The deck of a wafer cassette lift stands on three of these screws and is levelled by turning them. Heights are from the ball end's centre at mid setting.

- The deck's hard seats, a 90° cone, a 90° vee and a flat, suit a ball of 7.
- A spring disc, 0.8 thick with a slot 4 wide, slides on from the side. The screw must hold its upper face down at +1.
- A bridge with a bore of 7 lies from −0.1 to −2.1. The ball end passes through it from below.
- The frame's M10 × 0.75 thread runs from −4.7 to −15.5, with a 6 mm lock nut beneath.
- A knob, bore 6, with an M3 set screw, sits from −27 to −33.
- Setting is ±2 by finger. Before the knob is on, a 2.5 hexagon key works from below.
- A hand gives 170 N down or 105 N up.
- Greased, near isopropanol. 450 a year.

Ball, neck, thread and knob seat share one axis, so I turn them in one piece, 36.5 long.

The ball touches its seat only on small spots or a thin ring, so it is hardened by induction; 420 stainless allows that and resists rust. Only the ball's upper cap is kept. It is cut off flat 1 above its centre, which leaves a shoulder 6.3 across to hold the disc down. At 6.6 across, the cap still passes the bridge's bore.

The neck is 3.5 across, to enter the disc's slot, and sees 170 / 9.6 mm² = 18 MPa. It is 3.8 long, so the thread ends 0.7 below the bridge.

The M10 × 0.75 thread is 24.2 long and serves both frame and lock nut over the ±2. A tenth of a turn moves the deck 0.075.

The lower end is 5.98 across, with a flat for the knob's set screw and a broached 2.5 socket for the key.

CAD program (build123d, mm):

```python
"""Levelling screw, ball end up.

z = 0 is its lower end; the ball's centre, from which the brief measures, is at z = 33.
Names that end in _X are heights in the lift.
"""

from build123d import *

DRILL_POINT = 0.3
LEAD_IN = 0.5
PLATE_X = 434.5
LEVEL_D = 10
KNOB_X = 400
KNOB_T = 6
KNOB_BORE = 6
KNOB_FLAT = 2.6
KNOB_FLAT_L = 5
LEVEL_SOCKET, LEVEL_PILOT = (2.5, 3), (2.6, 4)  # across and deep: a key runs the screw into the frame before its knob is on
BALL_R = 3.5
BALL_X = 433
BALL_SHOULDER = 6.3
NECK_D = 3.5
LEAF_T = 0.8
LEAF_LIFT = 0.5
STOP_T = 2
STOP_GAP = 0.8  # the bridge (STOP) catches the disc's hub when the deck has risen 0.3 off the ball, at any setting of the screw
STOP_X = PLATE_X - LEAF_T - STOP_GAP - STOP_T
STOP_ROOM = 0.7
NECK = (STOP_X - STOP_ROOM - KNOB_X, PLATE_X - LEAF_LIFT - KNOB_X)  # along a levelling screw
WAYS = {"+x": ((1, 0, 0), (0, 1, 0)), "-x": ((-1, 0, 0), (0, 1, 0)), "+y": ((0, 1, 0), (1, 0, 0)),
        "-y": ((0, -1, 0), (1, 0, 0)), "+z": ((0, 0, 1), (1, 0, 0)), "-z": ((0, 0, -1), (1, 0, 0))}
ON, UNDER = (Align.CENTER, Align.CENTER, Align.MIN), (Align.CENTER, Align.CENTER, Align.MAX)


def facing(way, x, y, z, turn=0):
    """A place whose z axis points the given way."""
    return Plane((x, y, z), x_dir=WAYS[way][1], z_dir=WAYS[way][0]).location * Rot(0, 0, turn)


def about(width, middle=0):
    return (middle - width / 2, middle + width / 2)


def block(xs, ys, zs, mode=Mode.ADD):
    with Locations((min(xs), min(ys), min(zs))):
        Box(abs(xs[1] - xs[0]), abs(ys[1] - ys[0]), abs(zs[1] - zs[0]), align=Align.MIN, mode=mode)


def rod(d, low, high, mode=Mode.ADD):
    with Locations((0, 0, low)):
        Cylinder(d / 2, high - low, align=ON, mode=mode)


def drill(way, mouths, d, depth):
    """Holes into a face that looks the given way."""
    with Locations(*[facing(way, *p) for p in mouths]):
        Cylinder(d / 2, depth, align=UNDER, mode=Mode.SUBTRACT)


def pilot(way, mouths, d, depth):
    """Blind holes that end in the drill's point."""
    drill(way, mouths, d, depth)
    with Locations(*[facing(way, *p) * Pos(0, 0, -depth) for p in mouths]):
        Cone(0, d / 2, DRILL_POINT * d, align=UNDER, mode=Mode.SUBTRACT)


def hexagon(flats, z, amount, mode=Mode.SUBTRACT):
    with BuildSketch(Plane.XY.offset(z), mode=Mode.PRIVATE) as section:
        RegularPolygon(flats / 2, 6, major_radius=False)
    extrude(section.sketch, amount=amount, mode=mode)


with BuildPart() as screw:
    with Locations((0, 0, BALL_X - KNOB_X)):
        Sphere(BALL_R)
    with Locations((0, 0, NECK[1])):  # the shoulder, with a chamfered rim
        Cone(BALL_SHOULDER / 2, BALL_SHOULDER / 2 + BALL_R, BALL_R, align=ON, mode=Mode.INTERSECT)
    rod(NECK_D, *NECK)
    rod(LEVEL_D, KNOB_T, NECK[0])
    chamfer(screw.edges().filter_by(GeomType.CIRCLE).group_by(SortBy.RADIUS)[-1], LEAD_IN)
    rod(KNOB_BORE - 0.02, 0, KNOB_T)
    chamfer(screw.edges().group_by(Axis.Z)[0], LEAD_IN)
    for root in (KNOB_T, NECK[0]):
        fillet(screw.edges().filter_by(GeomType.CIRCLE).sort_by_distance((0, 0, root))[0], LEAD_IN)
    block((KNOB_FLAT, KNOB_BORE), about(KNOB_BORE), (0, KNOB_FLAT_L), Mode.SUBTRACT)
    pilot("-z", [(0, 0, 0)], *LEVEL_PILOT)
    hexagon(LEVEL_SOCKET[0], 0, LEVEL_SOCKET[1])

result = screw.part
```
